An ion gauge's electronics head plugs onto a steel collar. This part, inside the head, guides the collar and carries two circuit boards. Datum: the bottom plate's upper face, on the collar's axis.

- Collar: 32.85 mm across, enters from below to 8.5 mm.
- Lock screw: M3, pointing inward from -Y at 5.5 mm height; slackened for every bake.
- Bottom plate: M3 screws at (±12.5, ±21) mm, reaching 5.7 mm in.
- Measuring board: 57 mm along X, 35 mm along Y, 1.6 mm thick, underside at 9 mm. M3 screws at (-15.8, ±13.5) and (15.8, 13.5) mm.
- Power board: underside at 15.6 mm, M3 studs above the plate screws, reaching 4.4 mm in. Its heat, at most 14 W, must pass to the plate.
- Room: 21 mm either side in X, 29 mm in Y.

It takes the head's weight and plugging forces, in indoor air of 0 to 40 °C. We build 2,000 a year.

Guiding, locking, carrying and cooling all meet here, so I mill one block of 6061-T6, which conducts heat well and holds a thread. Every step is open from above.

The 33 mm bore gives the collar 0.15 mm of play, with a 0.5 mm chamfer at its mouth. The block is 39 x 50 mm, which leaves 3 mm of wall at the sides of the bore.

Shelves at 9 mm carry the measuring board. Between them the block drops to 8.3 mm, so the board rests on the shelves alone. The channel is 36 mm wide for the 35 mm board and open at both ends, where the board overhangs.

Two rails, 39 x 7 mm, rise to 15.6 mm under the power board. Even if all 14 W went through them, the drop would be about 14 x 0.0156 / (167 x 0.000546) = 2.4 °C. Threads 7 mm deep, from below and from above, take the plate screws and studs.

The lock screw has 8.5 mm of thread, nearly three diameters, because it is turned at every bake.

The part in CadQuery (millimetres):

```python
"""Tube guide. Takes the collar and the lock screw. Its shelves carry the measuring board; its rails carry and cool the power board."""

import cadquery as cq

M3 = 3
M3_CORE = 2.5
LOCK_Z = 5.5
PLUG_Y = 21
JACK_PITCH = 25
GUIDE_BORE, GUIDE_CHAMFER, GUIDE_W, GUIDE_L, GUIDE_R, GUIDE_T = 33, 0.5, 39, 50, 3, 8.3
SHELF_Y, SHELF_H, RAIL_Y = 11, 9, 18
BOARD_T = 1.6
COLUMNS = [(i * JACK_PITCH / 2, j * PLUG_Y) for j in (-1, 1) for i in (-1, 1)]
SHELF_SCREWS = [(i * 15.8, j * 13.5) for i, j in ((-1, -1), (-1, 1), (1, 1))]
LOW_GAP = 5
RAIL_THREAD = 7
RAIL_H = SHELF_H + BOARD_T + LOW_GAP

bottom = cq.Workplane("XY")
top = cq.Workplane("XY", origin=(0, 0, RAIL_H))

guide = (
    cq.Workplane("XY")
    .box(GUIDE_W, GUIDE_L, RAIL_H, centered=(True, True, False))
    .edges("|Z")
    .fillet(GUIDE_R)
    .copyWorkplane(top)
    .hole(GUIDE_BORE)
    .faces("<Z")
    .edges(cq.selectors.RadiusNthSelector(-1))
    .chamfer(GUIDE_CHAMFER)
)
for half, floor in ((RAIL_Y, SHELF_H), (SHELF_Y, GUIDE_T)):
    guide = guide.cut(
        cq.Workplane("XY", origin=(0, 0, floor)).box(
            GUIDE_W, 2 * half, RAIL_H, centered=(True, True, False)
        )
    )

guide = (
    guide.copyWorkplane(top)
    .pushPoints(SHELF_SCREWS)
    .hole(M3)
    .copyWorkplane(top)
    .pushPoints(COLUMNS)
    .hole(M3_CORE)
    .copyWorkplane(top)
    .pushPoints(COLUMNS)
    .hole(M3, RAIL_THREAD)
    .copyWorkplane(bottom)
    .pushPoints(COLUMNS)
    .circle(M3 / 2)
    .cutBlind(RAIL_THREAD)
    .copyWorkplane(cq.Workplane("XZ", origin=(0, -GUIDE_L / 2, LOCK_Z)))
    .hole(M3, GUIDE_L / 2)
)

result = guide
```
